This is the tail of a two-wheeled toy mouse, and it has to glow. Datum: the wheel axle, 20 mm above the floor, X forward, Z up, with the body level.

A 3 mm lamp points backward on the X axis. Its flange ends at X -14.2 and its dome at -18.4. Two body halves close round the tail's root in a pocket from X -19.75 to -15.15, 5.5 mm round with flats 4.7 mm apart above and below. Behind it the tail leaves by a 3.1 mm hole, whose outer end is at X -21.

The tail should show well above the wheels. When the body rears nose up, the tail must meet the floor before 60 degrees. Cats chew it, and it must stand a pull of 45 N. Yearly need: 200,000.

Translucent cyan TPU carries the lamp's light, bends when it's bitten and moulds in one piece.

The root is 5.4 mm thick with flats 4.6 mm apart, so the pocket keeps the tail upright. Its shoulder bears on about 14 mm² round the exit hole, 3.3 MPa at 45 N. The tail itself is 3 mm thick, which fits the hole and sees 6.4 MPa. A socket in the root's front, just under 3 mm wide, grips the lamp and ends close to its dome.

Behind the body the tail bends up on an 8 mm radius to a slope of 69 degrees, then leans back to 26 degrees near its tip, about 30 mm above the axle. The lower bend touches the floor first, at about 49 degrees nose up.

All bends lie in one plane, so the mould parts there, and only the lamp's socket needs a slide.

The model, in CadQuery:

```python
"""Tail."""

import math
import cadquery as cq

TAIL_R, TAIL_BEND_X, TAIL_BEND, TAIL_RISE, TAIL_SLOPE, TAIL_TIP, TAIL_TIP_SLOPE = 1.5, -21, 8, 17.8, 69, 5.6, 26
ROOT_R = 2.7
ROOT_FLAT = 2.3
ROOT_BACK = -19.7
ROOT_FRONT = -15.2


def lamp_socket(out=0):
    """Grips the lamp in the tail's root."""
    return (
        cq.Workplane("XZ")
        .polyline([(ROOT_BACK + 1, 0), (ROOT_FRONT + out, 0), (ROOT_FRONT + out, 1.48), (ROOT_BACK + 2, 1.45), (ROOT_BACK + 1, 0.8)])
        .close()
        .revolve(360, (0, 0, 0), (1, 0, 0))
    )


def make_tail():
    slope, tip_slope = math.radians(TAIL_SLOPE), math.radians(TAIL_TIP_SLOPE)
    knee = (-TAIL_BEND * math.sin(slope), TAIL_BEND * (1 - math.cos(slope)))
    bend = (
        -TAIL_BEND * (math.sin(slope) - math.sin(tip_slope)),
        TAIL_BEND * (math.cos(tip_slope) - math.cos(slope)),
    )
    path = (
        cq.Workplane("XZ")
        .moveTo(ROOT_BACK, 0)
        .lineTo(TAIL_BEND_X, 0)
        .tangentArcPoint(knee)
        .polarLine(TAIL_RISE, 180 - TAIL_SLOPE)
        .tangentArcPoint(bend)
        .polarLine(TAIL_TIP, 180 - TAIL_TIP_SLOPE)
    )
    root_plane = cq.Workplane("YZ", origin=(ROOT_BACK, 0, 0))
    tail = root_plane.circle(TAIL_R).sweep(path).faces("<X").edges().fillet(0.3)

    # root with flats, which keep the tail upright
    length = ROOT_FRONT - ROOT_BACK
    flats = cq.Workplane("YZ", origin=(ROOT_BACK, 0, 0)).rect(2 * ROOT_R + 1, 2 * ROOT_FLAT).extrude(length)
    root = cq.Workplane("YZ", origin=(ROOT_BACK, 0, 0)).circle(ROOT_R).extrude(length).intersect(flats)

    return tail.union(root).cut(lamp_socket())


result = make_tail()
```
